This rear half of a guard goes round the finished gear train of a benchtop lapping machine (120 a year), keeping hands, wires and drips out and grease in. With x and y in mm from the spindle axis and z from the flat steel deck, the wheels reach 56 from that axis and a pinion 53 from the countershaft at (86.6, 50), all up to z = 70, while a moving yoke comes down to z = 77 and posts stand at y = 120. The deck has M4 threads for this half at (3.2, 95.5) and (-74, 0). The front half meets it along (146, 84), (87, 50), (40, 40), (0, 0), (-64, -31), and a door closes the side x = 146, screwed down with M4 at (137, 96); the countershaft leaves at 22 across and the spindle at 75, widening to 106 from z = 84, and for service the spindle steps 11 aside and lifts out with its wheels.

Only 7 mm lie between gears and yoke, so the top is a 1 mm sheet at z = 73 to 74. Galvanised steel, laser-cut and folded, needs no tooling or paint at this volume. Three walls hang from the top and stop 1 mm short of each corner, so each folds freely without welds. The rear wall stands 7 mm off the pinion.

The seam runs through both shaft openings, because a closed hole could not go round fitted shafts. The spindle's opening is 116 mm, which lets the 112 mm wheel rise through it; its edge lies less than 12 mm from the housing above, which stops a hand but not a finger. Behind a slot this wide ISO 13857 asks for 100 mm to the danger, and the gears mesh only 4 mm below the sheet's top. So the guard as drawn does not keep fingers out, and the machine's screwed casing must: it stays shut while the machine runs, and the mains plug is pulled before it is opened. The countershaft's is 42 mm, 10 mm clear all round, so the unscrewed half can follow the spindle's side step.

Two tabs, 20 mm wide, are folded outward on to the deck, where a screwdriver reaches them. Their 5.5 mm holes give M4 screws room for bending errors. A 5.4 mm hole takes the door's clinch nut.

The model, in OpenSCAD:

```openscad
// Gear guard.

$fn = 96;
eps = 0.01;

M5_CLEAR = 5.5;
CLINCH_HOLE = 5.4;
PLATE_PINION = 51;
PLATE_WHEEL = 49;
MODULE = 2;
COUNTER_R = MODULE * (PLATE_PINION + PLATE_WHEEL) / 2;
COUNTER_ANGLE = 30;
GUARD_T = 1;
GUARD_H = 74;
GUARD_RELIEF = 1;
// no hand passes either, but a finger does; unscrewed, the halves have room to follow the spindle's side step
GUARD_SPINDLE_HOLE = 116;
GUARD_SHAFT_HOLE = 42;
// the open side, which the door closes
GUARD_X = 146;
GUARD_FRONT = -44;
GUARD_BACK = 109;
GUARD_CORNERS = [[GUARD_X, GUARD_BACK], [37, GUARD_BACK], [-64, 31], [-64, -31], [-28, -69], [GUARD_X, GUARD_FRONT]];
// the halves part through both holes, and on to this corner
GUARD_SEAM = [[GUARD_X, 84], [87, 50], [40, 40], [0, 0]];
GUARD_SPLIT = 3;
GUARD_TABS = [[1, 35], [2, 31], [3, 26], [4, 104]];  // the walls that have a tab, and how far along
TAB_W = 20;
TAB_L = 16;
TAB_SCREW = 10;
DOOR_LAP = 18;
DOOR_SCREWS = [for (y = [96, -28]) [GUARD_X - DOOR_LAP / 2, y]];

COUNTER_AT = COUNTER_R * [cos(COUNTER_ANGLE), sin(COUNTER_ANGLE)];
door_screw = DOOR_SCREWS[0];
t = GUARD_T;

function arc(centre, radius, from, to, steps = 24) =
    [for (i = [0:steps]) let (a = from + (to - from) * i / steps) centre + radius * [cos(a), sin(a)]];

function side(wall) = GUARD_CORNERS[wall + 1] - GUARD_CORNERS[wall];

// x outward, y up, the wall runs along -z
module on_wall(wall) {
    s = side(wall);
    translate(GUARD_CORNERS[wall])
        rotate([90, 0, atan2(s[1], s[0]) - 90])
            children();
}

// A strip along a line of points
module trace(points, line_width) {
    for (i = [0:len(points) - 2]) {
        s = points[i + 1] - points[i];
        translate(points[i])
            rotate(atan2(s[1], s[0]))
                translate([0, -line_width / 2])
                    square([norm(s) + eps, line_width]);
    }
}

module top_sheet() {
    translate([0, 0, GUARD_H - t])
        linear_extrude(t)
            difference() {
                polygon(concat(
                    [for (i = [0:GUARD_SPLIT]) GUARD_CORNERS[i]],
                    [for (i = [len(GUARD_SEAM) - 1:-1:0]) GUARD_SEAM[i]]
                ));
                trace(concat(GUARD_SEAM, [GUARD_CORNERS[GUARD_SPLIT]]), GUARD_RELIEF);
                circle(d = GUARD_SPINDLE_HOLE, $fn = 288);
                translate(COUNTER_AT) circle(d = GUARD_SHAFT_HOLE, $fn = 192);
                translate(door_screw) circle(d = CLINCH_HOLE);
            }
}

// Bends have an inside radius of one thickness
module wall_section() {
    bend = [0, GUARD_H - 2 * t];
    polygon(concat(
        [[-eps, GUARD_H]],
        arc(bend, 2 * t, 90, 0),
        [[2 * t, 2 * t], [t, 2 * t]],
        arc(bend, t, 0, 90),
        [[-eps, GUARD_H - t]]
    ));
}

module tab_section() {
    bend = [3 * t, 2 * t];
    polygon(concat(
        [[t, 2 * t + eps]],
        arc(bend, 2 * t, 180, 270),
        [[TAB_L, 0], [TAB_L, t]],
        arc(bend, t, 270, 180),
        [[2 * t, 2 * t + eps]]
    ));
}

module tab() {
    difference() {
        linear_extrude(TAB_W, center = true) tab_section();
        translate([TAB_SCREW, t / 2, 0])
            rotate([90, 0, 0])
                cylinder(d = M5_CLEAR, h = t + 2 * eps, center = true);
    }
}

union() {
    top_sheet();
    for (wall = [0:GUARD_SPLIT - 1]) {
        length = norm(side(wall));
        on_wall(wall) {
            translate([0, 0, -length / 2])
                linear_extrude(length - 2 * GUARD_RELIEF, center = true)
                    wall_section();
            for (place = GUARD_TABS)
                if (place[0] == wall)
                    translate([0, 0, -place[1]]) tab();
        }
    }
}
```
